- Guards two servomotors on the right of a robot's shoulder against knocks and dirt. It need not seal. 1,500 a year.
- Datum, mm: the robot's vertical turning axis; x forward, y left, z up from its foot.
- Shoulder casting, outline in x-z: (-180, 340), (143, 340), (285, 465), (285, 610), (228, 664), (-120, 664), (-180, 606), corners R34, tapering 1.2 degrees from y = -20.
- It ends at y = -130 in a lip 18 long, 8 inside the outline.
- M5 threads at y = -140: in the top at x = ±60, in the rear at z = 420 and 570.
- Ahead of x = 150 a bare rib reaches x = 275. Hide it as far as the Ø300 ring at y = -20, centred on (150, 565).
- From that ring the casting runs into its sides as a cone, which flattens to half axes of 131 in x and 60 in z at y = -108. Ahead of x = 150 the cone is bare too, and its half axes are 9 smaller, so that it reaches x = 291 at the ring.
- Motors: one about x = 150, z = 565, 160 square as far as y = -210, then a Ø90 cap ending at y = -250; one about x = -70, y = -121, 160 square up to z = 507, then a Ø90 cap with its top at z = 547.
- Turret deck below: z = 345.

The cover has to continue a tapered, many-sided casting and blend into a round ring. A cored sand casting in A356 gives that shape in one piece and keeps it light.

The closed end stands at y = -260. Its wall is about 5.5 mm thick, which leaves 4.5 mm to the motor. The side walls start at 7 mm and thin toward that end, which freezes first.

The milled rim slides over the shoulder's lip with 0.2 mm of clearance, so the lip locates the cover and four M5 screws only hold it. Their spot-faced seats leave 4.3 mm of metal under each head.

Ahead of x = 150 an apron runs on over the rib and stops 1 mm short of the ring's rear plane. A flattened cone carries the ring's shape into the flat sides. Over the deck the bottom is open, so the cover draws off sideways over both motors. A slanted facet takes away the lower front corner.

CAD program (CadQuery, mm):

```python
"""Turret cover."""

import math
import cadquery as cq

SHOULDER_X = 150
SHOULDER_Z = 565
DRAFT = math.tan(math.radians(1.2))
STOCK = 4  # left on cast faces that are machined
CLEARANCE = 5.5  # ISO 273, M5
DECK = 345
SHOULDER_SIDE = [(-180, 340), (143, 340), (285, 465), (285, 610), (228, 664), (-120, 664), (-180, 606)]
COVER_SIDE = [(-180, 347), (151, 347), *SHOULDER_SIDE[2:]]
COVER_END = [(-156, 396), (150, 396), (255, 488), (255, 598), (214, 638), (-110, 638), (-156, 594)]
COVER_FACET = [(285, -154, 465), (285, -222, 520), (151, -244, 347)]  # the slanted corner under the J2 motor
CONE_END, CONE_Y = (131, 60), -108  # the J2 ring flows into the shoulder as a cone that flattens: half axes and level of its end
APRON_X = 150
APRON_GAP = 1
APRON_WALL = 7
SHOULDER_BACK = -20
SHOULDER_CORNER = 34
SEAM_Y = -130
LIP_LONG = 18
LIP_INSET = 8
COVER_KNEE = -232
COVER_Y = -260
J2_HUB = 300

COVER_SPOT = (10, 3.5)  # of the screws' seats: diameter, and depth under the shoulder's outline
COVER_SCREWS = [
    (cq.Plane((0, SEAM_Y - 10, SHOULDER_SIDE[4][1] - COVER_SPOT[1]), (1, 0, 0), (0, 0, 1)), [(-60, 0), (60, 0)]),
    (cq.Plane((SHOULDER_SIDE[0][0] + COVER_SPOT[1], SEAM_Y - 10, 0), (0, 0, 1), (-1, 0, 0)), [(420, 0), (570, 0)]),
]


def oblong(u, v):
    return [(u[0], v[0]), (u[1], v[0]), (u[1], v[1]), (u[0], v[1])]


def outline(y, corners, radius, inset=0):
    """A polygon of (x, z) at the level y, given anticlockwise, moved inward by inset, with round corners."""
    points = [cq.Vector(*p) for p in corners]
    normals = [cq.Vector(0, 0, 1).cross(b - a).normalized() for a, b in zip(points, points[1:] + points[:1])]
    moved = [p + (m + n) * (inset / (1 + m.dot(n))) for p, m, n in zip(points, normals[-1:] + normals, normals)]
    wire = cq.Wire.makePolygon([cq.Vector(p.x, y, p.y) for p in moved], close=True)
    return wire.fillet2D(max(radius - inset, 2), wire.Vertices())


def drafted(corners, span, radius):
    """A prism along y that narrows from the first level of span to the second."""
    sections = [outline(y, corners, radius, DRAFT * abs(y - span[0])) for y in span]
    return cq.Workplane(obj=cq.Solid.makeLoft(sections, True))


LIP_SIDE = [COVER_SIDE[0], (APRON_X - 6, COVER_SIDE[0][1]), (APRON_X - 6, SHOULDER_SIDE[4][1]), *SHOULDER_SIDE[5:]]


def shoulder_cone(inset=0):
    return (
        cq.Workplane("XZ", origin=(SHOULDER_X, SHOULDER_BACK, SHOULDER_Z))
        .ellipse(J2_HUB / 2 - inset, J2_HUB / 2 - 0.5 - inset, rotation_angle=180)
        .workplane(offset=SHOULDER_BACK - CONE_Y)
        .ellipse(CONE_END[0] - inset, CONE_END[1] - inset, rotation_angle=180)
        .loft(ruled=True)
    )


def turret_cover_skin(wall=0):
    """The turret cover's outside, or with a wall, its inside. The walls thin toward the closed end, which freezes first."""
    rows = [(SHOULDER_BACK, wall), *[(SEAM_Y - LIP_LONG - 2, wall)] * bool(wall), (COVER_KNEE + wall / 5, wall * 0.87)]
    sections = [outline(y, COVER_SIDE, SHOULDER_CORNER, inset + DRAFT * (SHOULDER_BACK - y)) for y, inset in rows]
    sections.append(outline(COVER_Y + wall * 0.78, COVER_END, SHOULDER_CORNER, wall / 3))

    a, b, c = [cq.Vector(*p) for p in COVER_FACET]
    beyond_facet = (
        cq.Workplane(cq.Plane(COVER_FACET[0], normal=(b - a).cross(c - a)))
        .workplane(offset=-wall * 0.85)
        .rect(1000, 1000)
        .extrude(500)
    )
    return (
        cq.Workplane(obj=cq.Solid.makeLoft(sections, True))
        .faces("<Y").edges().fillet(18 - wall)
        .cut(beyond_facet)
        .union(shoulder_cone(wall * 1.1))
    )


def turret_cover_room():
    """Open below, where the cover stands over the turret plate, and behind its apron."""
    rim, low = SEAM_Y + STOCK, SHOULDER_SIDE[0][1] - 10
    return (
        turret_cover_skin(APRON_WALL)
        .union(drafted(oblong((-210, APRON_X + 3), (low - 10, 740)), (SHOULDER_BACK, rim), 6))
        .union(drafted(oblong((-200, 140), (low, DECK + 18)), (SHOULDER_BACK, -156), 4))
        .union(drafted(oblong((-168, 28), (low, DECK + 24)), (SHOULDER_BACK, -212), 6))
    )


gap = cq.Workplane("XZ", origin=(0, SHOULDER_BACK - APRON_GAP, 0)).rect(2000, 2000).extrude(-100)
behind_seam = cq.Workplane("XY").box(APRON_X + 210, SHOULDER_BACK - SEAM_Y, 440, centered=False).translate((-210, SEAM_Y, 300))
lip = cq.Solid.extrudeLinear(
    outline(SEAM_Y - LIP_LONG - 1, LIP_SIDE, SHOULDER_CORNER, LIP_INSET - 0.2), [], cq.Vector(0, LIP_LONG + 1, 0)
)

part = turret_cover_skin().cut(turret_cover_room()).cut(gap).cut(behind_seam).cut(cq.Workplane(obj=lip))

for face, points in COVER_SCREWS:
    part = part.cut(cq.Workplane(face).pushPoints(points).circle(CLEARANCE / 2).extrude(-10))
    part = part.cut(cq.Workplane(face).pushPoints(points).circle(COVER_SPOT[0] / 2).extrude(COVER_SPOT[1]))

result = part
```
